This body is the air cylinder and mounting base of a small gripper; 2,000 a year. Datum: centre of its top joint face, X lengthwise.

- Above: a 40 × 26 mm housing with a 20.95 mm spigot, 3 mm long, and O-ring; M3 threads at (±10.4, ±9.2); a 3 mm dowel at (12, 5.3).
- Inside: a 19.9 mm piston, 5.5 mm high, travels 6 mm and stops 3.5 mm below the joint. Its seal stays at least 4.65 mm below.
- Host plate: M4 screws at X ±16 on 6 mm sleeves entering 2.5 mm; air holes at (−5.8, 4) to close and (−11.8, 4) to open. With hoses in use, M3 plugs, 2 mm long, shut the body's two ports there.
- −X end: two M5 fittings with 8 mm gaskets.
- +X end, 4.3 mm down: a bracket's M3 screw, and its 1.8 mm pip at Y 5.2.
- Air at 8 bar. Each way narrows to 0.7 to 0.9 mm.
- The housing's side-mounting holes, 4 mm above the joint, must lie 23 mm above the host plate. Light weight matters.

Light weight, fine threads and a sliding seal point to 7075 aluminium, milled from bar and hard anodised, with the 20 mm bore polished.

The piston's height and travel put the bore's floor 15 mm below the joint. A total height of 19 mm leaves a 4 mm floor, enough to sink the closing port's M3 thread and still drill a 0.8 mm orifice through the last 0.6 mm.

The mouth is a 21 mm register, 4.5 mm deep, ending in a 30° cone. Opening air enters there, above the seal's highest position, so the seal crosses no hole edge.

The M5 ports sit 7 mm off centre. Their 1.5 mm passages are shifted to 6.1 mm, because on the port's axis they would cut into the housing screw's hole. The upper port lies 4.2 mm below the joint, which keeps its gasket land whole.

The wall beside the register is 2.5 mm, with 1.1 mm left at the dowel hole. Even on that web alone, hoop stress at 8 bar is 0.8 × 10.5 / 1.1 = 8 MPa.

The model, in CadQuery:

```python
"""Cylinder body. The origin is the centre of the base; the joint face lies at z = 19."""

import math
import cadquery as cq

WIDTH, DEPTH = 40, 26
CORNER = 1.5  # chamfer of the upright edges
EDGE = 0.2  # broken edges
MOUTH = 0.3  # chamfer at the mouth of a hole
MOUNT_PITCH = 32  # base threads
DRILL_POINT = 118
CORE = {2.5: 2.05, 3: 2.5, 4: 3.3, 5: 4.2}  # tap drills
BODY_H = 19
BORE, BORE_FLOOR = 20, 4  # H7
REGISTER_D, STEP_Z = 21, 14.5  # H7 for the spigot; the piston's seal passes the air holes in it untouched, and meets the bore on a cone
BORE_LEAD, LEAD_ANGLE = 0.6, 30  # the mouth is wider than the spigot's O-ring
SEAT_D, SEAT_DEPTH = 6, 2.5  # H7 for the centring sleeves of the host
SEAT_DRILL, SEAT_FLOOR = 5.8, 3  # drilled on past the reamer
BASE_M, BASE_THREAD, BASE_DRILL = 4, 9, 10.5  # M4 mounting threads
TIE_X, TIE_Y = 10.4, 9.2  # housing screws
TIE_HOLE = 3.2
TIE_CBORE = SEAT_DRILL
TIE_SINK = 3.2
PORT_M, PORT_Y, PORT_THREAD, PORT_DRILL = 5, -7, 4.5, 5.7  # M5 air ports for push-in fittings
GASKET_D = 8  # an M5 fitting's face seal, which has a flat land all round each port
CLOSE_Z, OPEN_Z = 5, BODY_H - EDGE - GASKET_D / 2  # the lower port closes the jaws; the upper one opens them, and keeps its land off the joint
ORIFICE_D = 0.8  # each of the four air ways ends in one, which throttles the stroke
PASSAGE_D, PASSAGE_Y, PASSAGE_DEPTH = 1.5, -6.1, 10  # off the port's centre, to pass the housing screw
PASSAGE_ZS = (CLOSE_Z, 15.7)  # the upper one opens into the register
DIRECT_M, DIRECT_Y, DIRECT_THREAD = 3, 4, 2.65  # M3 ports for hose-free mounting, each with a land for the host's 3 x 1 O-ring
DIRECT_CLOSE_X, DIRECT_OPEN_X, DIRECT_DRILL, RISER_TOP = -5.8, -11.8, 3.4, 13.8
SCALLOP_D, SCALLOP_W, SCALLOP_REACH, SCALLOP_Z = 8.5, 1, 13, 15.4  # joins the riser's orifice to the register
DOWEL_X = 12
DOWEL_Y = 5.3
DOWEL_SEAT = 2.98
DOWEL_DRILL = 5.8
BRACKET_Z, BRACKET_M, BRACKET_THREAD, BRACKET_DRILL = 14.7, 3, 6, 7  # depths
PIP_Y = 5.2
PIP_HOLE = 2
PIP_HOLE_DEPTH = 1.4
LEAD_SLOPE = math.tan(math.radians(LEAD_ANGLE))
TIES = [(sx * TIE_X, sy * TIE_Y) for sx, sy in ((-1, -1), (1, -1), (1, 1), (-1, 1))]
MOUNTS = (-MOUNT_PITCH / 2, MOUNT_PITCH / 2)
DIRECTS = [(DIRECT_CLOSE_X, DIRECT_Y), (DIRECT_OPEN_X, DIRECT_Y)]
RISER = cq.Vector(DIRECT_OPEN_X, DIRECT_Y, 0)
SCALLOP_AT = RISER.normalized() * (SCALLOP_REACH - SCALLOP_D / 2)
BREAK_IN = WIDTH / 2 - math.sqrt((BORE / 2) ** 2 - (abs(PASSAGE_Y) + ORIFICE_D) ** 2)  # from the port side, until an orifice is clear in the bore
ORIFICES = [*[((PASSAGE_DEPTH - WIDTH / 2, PASSAGE_Y, z), (1, 0, 0), BREAK_IN - PASSAGE_DEPTH) for z in PASSAGE_ZS],  # start, direction, length
            ((*DIRECTS[0], DIRECT_DRILL), (0, 0, 1), BORE_FLOOR + MOUTH - DIRECT_DRILL),
            ((*DIRECTS[1], RISER_TOP), (0, 0, 1), SCALLOP_Z + MOUTH - RISER_TOP)]


def point_length(d):
    return d / 2 / math.tan(math.radians(DRILL_POINT / 2))


def turned(profile):
    """A solid of revolution about Z, from (radius, height) corners."""
    return cq.Workplane("XZ").polyline(profile).close().revolve(360, (0, 0, 0), (0, 1, 0))


def drilled(d, depth, mouth=MOUTH):
    """A drilled hole with a chamfered mouth, going down from z = 0."""
    r = d / 2
    return turned([(0, 0), (r + mouth, 0), (r, -mouth), (r, -depth), (0, -depth - point_length(d))])


def tapped(m, thread, drill, flat=False):
    """A blind thread with its core hole and chamfered mouth, going down from z = 0."""
    r, core = m / 2, CORE[m] / 2
    tip = drill + (0 if flat else point_length(CORE[m]))
    return turned([(0, 0), (r + MOUTH, 0), (r, -MOUTH), (r, -thread), (core, -thread), (core, -drill), (0, -tip)])


def sink(body, hole, places, normal):
    """Cuts a hole at each place of a face that looks along normal."""
    for place in places:
        body = body.cut(hole.val().moved(cq.Location(cq.Plane(place, normal=normal))))
    return body


r, step, floor = REGISTER_D / 2, STEP_Z - BODY_H, BORE_FLOOR - BODY_H
bore = turned([(0, 0), (r + BORE_LEAD * LEAD_SLOPE, 0), (r, -BORE_LEAD), (r, step + (r - BORE / 2) / LEAD_SLOPE),
               (BORE / 2, step), (BORE / 2, floor), (0, floor)])
seat = turned([(0, 0), (SEAT_D / 2 + MOUTH, 0), (SEAT_D / 2, -MOUTH), (SEAT_D / 2, -SEAT_DEPTH),
               (SEAT_DRILL / 2, -SEAT_DEPTH), (SEAT_DRILL / 2, -SEAT_FLOOR), (0, -SEAT_FLOOR)])
base_thread = tapped(BASE_M, BASE_THREAD, BASE_DRILL)
port = tapped(PORT_M, PORT_THREAD, PORT_DRILL, flat=True)
passage = drilled(PASSAGE_D, PASSAGE_DEPTH)
close_port = tapped(DIRECT_M, DIRECT_THREAD, DIRECT_DRILL, flat=True)
open_port = tapped(DIRECT_M, DIRECT_THREAD, RISER_TOP)
dowel_hole = drilled(DOWEL_SEAT, DOWEL_DRILL)
bracket_thread = tapped(BRACKET_M, BRACKET_THREAD, BRACKET_DRILL)
pip_hole = drilled(PIP_HOLE, PIP_HOLE_DEPTH)

body = (
    cq.Workplane("XY")
    .rect(WIDTH, DEPTH)
    .extrude(BODY_H)
    .edges("|Z")
    .chamfer(CORNER)
    .faces("|Z")
    .edges()
    .chamfer(EDGE)
)
# Blind bore with the spigot's register, and the dowel that clocks the housing
body = sink(body, bore, [(0, 0, BODY_H)], (0, 0, 1))
body = sink(body, dowel_hole, [(DOWEL_X, DOWEL_Y, BODY_H)], (0, 0, 1))
# Base: mounting threads in their seats, and the housing screws
body = sink(body, seat, [(x, 0, 0) for x in MOUNTS], (0, 0, -1))
body = sink(body, base_thread, [(x, 0, 0) for x in MOUNTS], (0, 0, -1))
body = (
    body.faces("<Z")
    .workplane(origin=(0, 0, 0))
    .pushPoints(TIES)
    .cboreHole(TIE_HOLE, TIE_CBORE, TIE_SINK)
)
# Hose ports and their passages toward the bore
body = sink(body, port, [(-WIDTH / 2, PORT_Y, z) for z in (CLOSE_Z, OPEN_Z)], (-1, 0, 0))
body = sink(body, passage, [(-WIDTH / 2, PASSAGE_Y, z) for z in PASSAGE_ZS], (-1, 0, 0))
# Direct ports: one through the bore's floor, one by a riser and a scallop
body = sink(body, close_port, [(*DIRECTS[0], 0)], (0, 0, -1))
body = sink(body, open_port, [(*DIRECTS[1], 0)], (0, 0, -1))
body = body.cut(
    cq.Workplane("XY", origin=(SCALLOP_AT.x, SCALLOP_AT.y, SCALLOP_Z)).circle(SCALLOP_D / 2).extrude(SCALLOP_W)
)
# An orifice at the inner end of each air way
for start, way, length in ORIFICES:
    body = body.cut(cq.Workplane(cq.Plane(start, normal=way)).circle(ORIFICE_D / 2).extrude(length))
# The sensor bracket's seat
body = sink(body, bracket_thread, [(WIDTH / 2, 0, BRACKET_Z)], (1, 0, 0))
body = sink(body, pip_hole, [(WIDTH / 2, PIP_Y, BRACKET_Z)], (1, 0, 0))

result = body
```
